Two video aerials have to be carried at the tail of a small drone, clear of its decks. Their stems are 3 mm thick, and their leads, up to 1.3 mm thick, end in plugs up to 3 mm wide.

The holder sits on two 6 mm spacers at x = ±10. The origin is midway between them at the level of its seat, y forward, z up, in mm.
- The upper deck's underside is at z = 19.6 and its top at 21.6. On the middle line the deck ends at y = −1.8.
- One aerial leans back 30 to 45° from the vertical and leaves above the deck. The other points backward, within 15° of level.
- Stems push in by hand and stay in flight. The holder mustn't slide up the spacers.
- It goes on from above before the upper deck, without screws.
- 200 a year.

The leaning tube is closed at the bottom, so its lead slips in sideways through a 1.4 mm slit before the stem is pushed down. The other tube is open right through, and its plug and lead pass along it. Each bore is 3.4 mm, with two pads 2.8 mm apart, so the 3 mm stem springs the tube open and is gripped.

One tube leans back 37° and passes behind the deck's edge, with the middle of its mouth 2.6 mm above the deck. The other points backward and droops 9°. A gusset ties the leaning tube to the web between the two sleeves.

The sleeves are closed and 18.2 mm high. At each end two ribs grip the spacer. A tab ahead of each spacer reaches up to the deck's underside at 19.6 mm, so the holder can't rise.

Angled tubes, slits and pads in one piece suit powder printing, which needs no supports. PA12 is springy enough for the tubes and stiff enough to hold the aerials' angles.

The model, in build123d:

```python
"""Aerial holder. Two sleeves and a web, with a leaning mast and a short, slightly drooping tube for the video aerials. Two tabs under the top plate keep the holder down."""

import math
from build123d import *

BELLY = 33
DECK_T = 2
BAY = 25
FLOOR_Z = BELLY + DECK_T
ROOF_Z = FLOOR_Z + BAY
LEAD_IN = 0.3
ROW_X = 10
STANDOFF_D = 6
SLEEVE_D = 8.4
SLEEVE_PLAY, GRIP = 0.3, 0.15
GRIP_L, GRIP_RAMP, GRIP_ARC = 4, 1, 30
STRAP_T = 2.4
HANGER_T = 3
AERIAL_D = 3  # the stems of the video aerials
AERIAL_GRIP = AERIAL_D - 0.2
HOLDER_H, WEB_T, WEB_GAP, WEB_BLEND = 18.2, 2.4, 5.4, 1
HOLDER_TAB_W = 5  # ahead of each standoff, up to the top plate
TUBE_D, TUBE_ROOT_D, TUBE_MOUTH, TUBE_SLIT = 6.8, 5.4, 3.4, 1.4
MAST_Y, MAST_Z, MAST_LEAN, MAST_L = -10.5, 24.2, 37, 21
MAST_DEPTH, MAST_SLIT_L, GUSSET_W, GUSSET_L, GUSSET_Z = 11, 16, 4.6, 4.8, 8
STUB_Z, STUB_L, STUB_DROOP, STUB_COLLAR = 6, 10.5, 9, 3
PAD_W, PAD_L, PAD_RAMP, STUB_PAD = 1.2, 0.6, 1.2, 7.5  # a stem slides in its bore, between two pads where the slit tube is springiest
HANGER_Z = FLOOR_Z + STRAP_T
HOLDER_Z = HANGER_Z + HANGER_T
BASE = (Align.CENTER, Align.CENTER, Align.MIN)
SIDES = (-1, 1)
PAIR = [(-ROW_X, 0), (ROW_X, 0)]


def outline(corners):
    """A polygon of (x, y, radius) corners."""
    area = sum(a[0] * b[1] - b[0] * a[1] for a, b in zip(corners, corners[1:] + corners[:1]))
    with BuildSketch() as sketch:
        Polygon(*[c[:2] for c in corners[:: 1 if area > 0 else -1]], align=None)
        for x, y, radius in corners:
            if radius:
                fillet(sketch.vertices().sort_by_distance((x, y, 0))[0], radius)
    return sketch.sketch


def sleeve_bore(height, standoff=STANDOFF_D):
    """The bore of a ring or sleeve: a lead-in at each end, and two ribs, fore and aft, that grip the standoff; a long sleeve has them at both ends."""
    r, crest, length = (standoff + SLEEVE_PLAY) / 2, (standoff - GRIP) / 2, min(height, GRIP_L)
    with BuildPart() as rib:
        with BuildSketch(Plane.XZ):
            Polygon((r + 2 * LEAD_IN, 0), (r + 2 * LEAD_IN, length), (r + LEAD_IN / 2, length), (crest, length - GRIP_RAMP), (crest, GRIP_RAMP), (r + LEAD_IN / 2, 0), align=None)
        revolve(axis=Axis.Z, revolution_arc=GRIP_ARC)
    with BuildPart() as bore:
        with BuildSketch(Plane.XZ):
            Polygon((0, 0), (r + LEAD_IN, 0), (r, LEAD_IN), (r, height - LEAD_IN), (r + LEAD_IN, height), (0, height), align=None)
        revolve(axis=Axis.Z)
        for z in (0, height - length) if height > 2 * length else (0,):
            with Locations((0, 0, z)), PolarLocations(0, 2, start_angle=90 - GRIP_ARC / 2):
                add(rib.part, mode=Mode.SUBTRACT)
    return bore.part


def aerial_pad():
    """A pad on the wall of an aerial's bore, with a ramp at each end: x from the axis, y along it."""
    wall, crest, length = TUBE_MOUTH / 2, AERIAL_GRIP / 2, PAD_L + 2 * PAD_RAMP
    return outline([(wall + LEAD_IN, 0, 0), (wall, 0, 0), (crest, PAD_RAMP, 0), (crest, PAD_RAMP + PAD_L, 0), (wall, length, 0), (wall + LEAD_IN, length, 0)])


lean, droop = math.radians(MAST_LEAN), math.radians(STUB_DROOP)
mast = Plane(origin=(0, MAST_Y, MAST_Z), x_dir=(1, 0, 0), z_dir=(0, -math.sin(lean), math.cos(lean)))
stub = Plane(origin=(0, -STUB_L, STUB_Z), x_dir=(1, 0, 0), z_dir=(0, math.cos(droop), math.sin(droop)))
with BuildPart() as tubes:
    with Locations(mast.offset(-MAST_L)):
        Cone(TUBE_ROOT_D / 2, TUBE_D / 2, MAST_L, align=BASE)
    with Locations(stub):
        Cylinder(TUBE_D / 2, STUB_L + WEB_T, align=BASE)
    split(bisect_by=Plane.XZ.offset(-WEB_T / 2), keep=Keep.TOP)
    with BuildSketch(Plane.YZ):
        Polygon((0, GUSSET_Z), (0, HOLDER_H), (-GUSSET_L, HOLDER_H), (-GUSSET_L, GUSSET_Z), align=None)
    extrude(amount=GUSSET_W / 2, both=True)
with BuildPart() as holder:
    with BuildSketch() as plan:
        Rectangle(2 * ROW_X, WEB_T)
        with Locations(*PAIR):
            Circle(SLEEVE_D / 2)
        fillet([v for v in plan.vertices() if abs(v.X) < ROW_X and abs(v.Y) > WEB_T / 4], WEB_BLEND)
    extrude(amount=ROOF_Z - HOLDER_Z)
    Box(2 * ROW_X - SLEEVE_D - LEAD_IN, SLEEVE_D, WEB_GAP, align=BASE, mode=Mode.SUBTRACT)
    with BuildSketch(Plane.XY.offset(HOLDER_H)):
        Rectangle(4 * ROW_X, 2 * SLEEVE_D)
        with Locations(*PAIR):
            Rectangle(HOLDER_TAB_W, SLEEVE_D / 2 + LEAD_IN, align=(Align.CENTER, Align.MIN), mode=Mode.SUBTRACT)
    extrude(amount=BAY, mode=Mode.SUBTRACT)
    with Locations(*PAIR):
        add(sleeve_bore(HOLDER_H), mode=Mode.SUBTRACT)
        with Locations((0, 0, HOLDER_H)):
            Cylinder(STANDOFF_D / 2 + SLEEVE_PLAY, BAY, align=BASE, mode=Mode.SUBTRACT)
    add(tubes.part)
    with BuildSketch(mast):
        Circle(TUBE_MOUTH / 2)
    extrude(amount=-MAST_DEPTH, mode=Mode.SUBTRACT)
    with BuildSketch(mast):
        Rectangle(TUBE_SLIT, TUBE_D, align=(Align.CENTER, Align.MIN))  # the coaxial lead goes in through this slit, then the stem is pushed down the tube
    extrude(amount=-MAST_SLIT_L, mode=Mode.SUBTRACT)
    with BuildSketch(stub):
        Circle(TUBE_MOUTH / 2)
    extrude(amount=STUB_L + 2 * WEB_T, mode=Mode.SUBTRACT)
    with BuildSketch(stub.offset(STUB_COLLAR)):
        Rectangle(TUBE_SLIT, TUBE_D, align=(Align.CENTER, Align.MIN))
    extrude(amount=STUB_L + WEB_T, mode=Mode.SUBTRACT)
    with BuildSketch(*[Plane(origin=tube.origin, x_dir=(s, 0, 0), z_dir=tube.y_dir * s) for tube in (mast, stub.offset(STUB_PAD)) for s in SIDES]):
        add(aerial_pad())
    extrude(amount=PAD_W / 2, both=True)

result = holder.part
```
